Behind a vehicle's bumper, a microswitch on each side is worked by an M6 setting screw that slides back 30 mm along a steel beam, and something must hold the switch at the right distance from that beam. The switch is 27.8 x 15.9 x 10.3 mm and is held by two M3 x 20 screws, 22.2 mm apart lengthwise and 10.3 mm crosswise, that go on into threads in the 9.5 mm beam. The setting screw lies in line with the middle of the switch's thickness and carries a thin nut 10 mm across flats. We need 400 a year.

Put straight on the beam, the switch would have its middle 5.15 mm out. The nut measures 5.8 mm from centre to corner, so it would scrape along the steel. A 4.76 mm plate moves switch and screw out and leaves the nut about 4 mm clear.

Thicker is not better: the M3 screws still reach 20 - 10.3 - 4.76 = 4.9 mm into the beam, more than one and a half diameters, and every extra millimetre would come off that.

The piece is laser cut from S235, 34 x 22 mm, which gives the switch a border of 3 mm all round. Its two 3.4 mm holes are drilled and it is zinc plated. Turned over, the same plate fits the other side.

CAD program (CadQuery, mm):

```python
"""Switch spacer."""

import cadquery as cq

TABLE_T = 4.76
CLEAR = {3: 3.4, 4: 4.5, 5: 5.5, 6: 6.6, 8: 9, 10: 11, 12: 13.5}  # ISO 273 medium
SWITCH_HOLES = [(-11.1, 5.15), (11.1, -5.15)]
SWITCH_SPACER = (22, 34)

spacer = (
    cq.Workplane("XY")
    .rect(*SWITCH_SPACER[::-1])
    .extrude(TABLE_T)
    .edges("|Z")
    .fillet(2)
    .cut(
        cq.Workplane("XY")
        .pushPoints(SWITCH_HOLES)
        .circle(CLEAR[3] / 2)
        .extrude(TABLE_T)
    )
)

result = spacer
```
